Each main lift cylinder pushes the mast's middle stage up through a bracket behind its top cross-tie. Two per truck, 300 a year.

Datum: rod axis at the bracket's underside. The tie's rear face is 39 mm ahead. The rod's 56 mm socket pushes up with 44 kN, held by an M16 bolt from above.

Two chain strands pass vertically, 64 and 178 mm inboard, centred 17 mm ahead; each is 18 mm across and 26 mm fore and aft. Their sheave's rear support, 12 mm thick and 130 mm wide, stands on the bracket 121 mm inboard, its front face 5.5 mm behind the axis, pressing down with 21 kN. Two 12 mm gussets rise from the bracket to the tie, 26 to 38 and 192 to 204 mm inboard.

Keep clear of fixed steel 44 mm behind the axis, and of a rail corner 36 mm ahead and 26 mm outboard.

The rod pushes 39 mm behind the tie, which makes 44 kN × 39 mm = 1.7 kN m. The 70 mm wide weld land beside the rod, 25 mm thick, would see about 235 MPa alone. The gusset standing on it brings that down, so 25 mm S355 plate is enough.

The outline is cut in one piece. A notch 140 mm wide lets both chain strands through with 4 mm at their sides. Behind it a strip 32.5 mm wide remains for the sheave's support. Its 21 kN, spread over 130 mm between gussets 154 mm apart, bends the strip with about 140 MPa.

The rear edge stops 36 mm behind the rod, 8 mm short of the fixed steel. The front outboard corner is cut off at an angle and passes the rail's corner with about 2 mm. A 17.5 mm hole takes the rod's bolt. The plate is flat, so it turns over for the other side.

CAD program (FreeCAD, mm):

```python
"""Ram bracket. X points ahead and Y outboard, from the truck's steering axis and centre line; the brief's datum, the rod's axis at the underside, is at (562, 314, 0)."""

import FreeCAD as App
import Part
from FreeCAD import Vector

CLEAR = {3: 3.4, 4: 4.5, 5: 5.5, 6: 6.6, 8: 9, 10: 11, 12: 13.5, 16: 17.5, 20: 22}  # ISO 273
RAIL_H = 55
RAIL_GAP = 5
MAST_FRONT = 773
MAST_HALF = 395
RAIL_W = (175, 160, 145)
RAIL_Y = [MAST_HALF - k * (RAIL_H + RAIL_GAP) for k in range(4)]
RAIL_BACK = [MAST_FRONT - w for w in RAIL_W]
SHIM_T = 1  # on either side of the chain sheave
TIE_T = 12
APRON_END = 518
GUSSET_Y = (110, 276)
MAIN_RAM_AT = (562, 314)
LUG_H = 25
SHEAVE_BORE = 35
SPACER_W = 3
SHEAVE_BEARING = (SHEAVE_BORE, 62, 36)
SHEAVE_SPAN = SHEAVE_BEARING[2] + 2 * SPACER_W
SHEAVE_FORK = SHEAVE_SPAN + 2 * SHIM_T + 0.5  # between top tie and cheek; thinner or thicker shims take up 2 mm of weld pull either way
TOP_TIE_X = RAIL_BACK[1] - TIE_T
MAIN_SHEAVE_AT = (TOP_TIE_X - SHEAVE_FORK / 2, 193, 2790)


def outline(height, *corners):
    """A plate with a closed outline; a corner's third number is its radius."""
    points = [Vector(c[0], c[1], 0) for c in corners]
    plate = Part.Face(Part.makePolygon(points + points[:1])).extrude(Vector(0, 0, height))
    for x, y, r in (c for c in corners if len(c) > 2):
        middle = Vector(x, y, height / 2)
        plate = plate.makeFillet(r, [e for e in plate.Edges if e.CenterOfMass.distanceToPoint(middle) < 0.001])
    return plate


BRACKET_BACK = APRON_END + 8


def make_ram_bracket():
    y, front = MAIN_SHEAVE_AT[1], TOP_TIE_X - SHEAVE_FORK
    plate = outline(
        LUG_H,
        (BRACKET_BACK, GUSSET_Y[0], 4),
        (TOP_TIE_X, GUSSET_Y[0]),
        (TOP_TIE_X, y - 70),
        (front + 2, y - 70, 8),
        (front + 2, y + 70, 8),
        (TOP_TIE_X, y + 70),
        (TOP_TIE_X, RAIL_Y[1] - 2),
        (TOP_TIE_X - 14, RAIL_Y[1] + 14),
        (BRACKET_BACK, RAIL_Y[1] + 14, 15),
    )
    return plate.cut(Part.makeCylinder(CLEAR[16] / 2, LUG_H + 2, Vector(*MAIN_RAM_AT, -1)))


result = make_ram_bracket()
Part.show(result)
```
